Two of these pins, 8 mm apart, stand on top of a robotic mower. A raindrop that bridges them tells the electronics to go home.

Depths are measured from the upper face of the keypad panel:
- 0 to 1.2 mm: the panel, with a 2.8 mm hole.
- 1.2 to 3.2 mm: a 4.9 mm gland with an O-ring, 2.5 x 1.5.
- 3.2 to 8.5 mm: a 2.5 mm hole in the plastic housing, which must hold the pin.
- 12 mm: the tip of a spring-loaded contact, which the pin presses.

The part above the panel must stay inside a frame 6 mm wide and must not touch its twin. It lies in rain and sun for years, with a small voltage across the pair. 24,000 a year.

A small headed pin at 24,000 a year is a cold-heading job: one blow forms the head and almost nothing is wasted. Stainless steel 304 keeps a clean surface in the rain.

The head is 5 mm across and 1 mm high, with a bevelled edge. It fits the 6 mm frame and leaves 3 mm to its twin, a gap that a drop can bridge.

The shank is 2.56 mm, a light press in the 2.5 mm hole. It stays smooth under the head, where the O-ring is squeezed from 1.5 to (4.9 - 2.56) / 2 = 1.17 mm, 22%. Further down it is knurled to grip the housing. It ends 12 mm under the head, on the spring contact, and the tip is tapered to find the hole.

The ring sets the size of that taper. The O-ring already lies in its gland when the pin is pushed in, and there its bore closes to 4.9 - 2 x 1.5 = 1.9 mm or less. A short bevel that leaves the tip 2.1 mm across with a sharp edge would find the hole, but can cut the ring. So the tip tapers to 1.4 mm over the last 1.8 mm, about 18 degrees a side, and its edge is rounded by 0.2 mm. The knurl starts 4 mm under the head, below the gland, but it follows through the ring on the way in. So it runs lengthwise, with rounded crests no higher than the shank's 2.56 mm, and the ring is greased with silicone grease before the pin goes in.

CAD program (CadQuery, mm):

```python
"""Rain pin. Smooth under the head, for its O-ring, and knurled below that (the knurl is not drawn); its tip rests on a spring contact.

The knurl starts 4 mm under the head and runs lengthwise, with rounded crests no higher than the shank, for it passes through the greased O-ring.
"""

import cadquery as cq

RAIN_D = 2.5
RAIN_L = 12
TIP_D, TIP_L, TIP_EDGE_R = 1.4, 1.8, 0.2  # the tip enters the O-ring, whose bore closes to 1.9 or less in its gland

RAIN_PIN = [(0, -RAIN_L), (TIP_D / 2, -RAIN_L), (RAIN_D / 2 + 0.03, TIP_L - RAIN_L), (RAIN_D / 2 + 0.03, 0), (2.5, 0), (2.5, 0.6), (2, 1), (0, 1)]

pin = (
    cq.Workplane("XZ")
    .polyline(RAIN_PIN)
    .close()
    .revolve(360, (0, 0, 0), (0, 1, 0))
    .faces("<Z")
    .edges()
    .fillet(TIP_EDGE_R)
)

result = pin
```
